In a painting robot's wrist, a crossed roller bearing (150 x 166 x 8 mm) sits in an aluminium housing, and this part must hold its outer ring down and carry the joint's lip seal (163 mm outside, 5 mm wide). Measured outward from the ring's free face, the housing has an M170 x 1.5 thread that starts at 2 mm, behind a relief, and ends at its front face at 10.7 mm, a 155 mm track turns inside, and the next body turns past at 16 mm; the outside should lie flush with a 186 mm wrist body. Payload and wrist together put a tilting moment of about 100 N m on the bearing, powder settles on the seam, and 1,200 pieces are needed a year.

The part has to press on the ring and never on the housing. I make it a threaded ring whose 186 mm rim starts 11 mm from the bearing, so 0.3 mm stays open at the housing's face when the ring is tight. The rim is 4 mm thick and ends at 15 mm, 1 mm short of the turning body.

The bore is 160.5 mm. That leaves a shoulder on the outer ring and clears the 155 mm track by 2.75 mm all round. The seal sits in a 163 mm seat, 5 mm deep, from the open side.

A 100 N m moment lifts the ring with at most 4 x 100/0.158 = 2.5 kN, which 6.5 mm of engaged thread carries at about 1 MPa. So 6061 aluminium is strong enough, and it expands with the housing. I turn it from tube, with a relief behind the thread, and mill four 6 mm notches through the rim for a hook spanner. It goes in with anaerobic compound on its thread, which keeps it from working loose and shuts the way that powder would find through the 0.3 mm gap.

The model, in OpenSCAD:

```openscad
// Main seal nut.

$fn = 360;

LEAD_IN = 0.5;
WRIST_OD = 186;
MAIN_BEARING = [150, 166, 8];
MAIN_SEAL = [155, 163, 5];
NUT_THREAD = 11;
NUT_RIM = 4;
RELIEF = 2.5;

function toward(here, other, distance) = here + (other - here) / norm(other - here) * distance;

// Corners [diameter, z] or [diameter, z, chamfer] as a profile in radius and z.
module half_section(corners) {
    n = len(corners);
    spots = [for (c = corners) [c[0] / 2, c[1]]];
    polygon([for (i = [0 : n - 1])
        each len(corners[i]) == 3
            ? [for (j = [i + n - 1, i + 1]) toward(spots[i], spots[j % n], corners[i][2])]
            : [spots[i]]]);
}

module oblong(width, height) {
    hull()
        for (side = [-1, 1])
            translate([side * (width - height) / 2, 0])
                circle(d = height, $fn = 96);
}

// Four notches in the rim of a nut, for a hook spanner.
module notches(rim, floor, width = 6, depth = 5) {
    for (angle = [45, 135, 225, 315])
        rotate([0, 0, angle])
            translate([rim / 2, 0, floor])
                linear_extrude(width)
                    oblong(2 * depth, width);
}

// Diameter of the shoulder that bears on a slim bearing's outer ring.
function outer_shoulder(bearing) = bearing[1] - 5.5;

// Clamps a main bearing's outer ring, on z = 0, and carries the lip seal.
module seal_nut(bearing, seal, rim) {
    thread = bearing[1] + 4;
    bore = outer_shoulder(bearing);
    top = NUT_THREAD + NUT_RIM;
    rotate_extrude()
        half_section([
            [bore, 0, 0.3],
            [thread, 0, 1],
            [thread, NUT_THREAD - RELIEF],
            [thread - 2.4, NUT_THREAD - RELIEF],
            [thread - 2.4, NUT_THREAD],
            [rim, NUT_THREAD, 0.3],
            [rim, top, 0.3],
            [seal[1], top, LEAD_IN],
            [seal[1], top - seal[2]],
            [bore, top - seal[2]]
        ]);
}

difference() {
    seal_nut(MAIN_BEARING, MAIN_SEAL, WRIST_OD);
    notches(WRIST_OD, NUT_THREAD - 0.5);
}
```
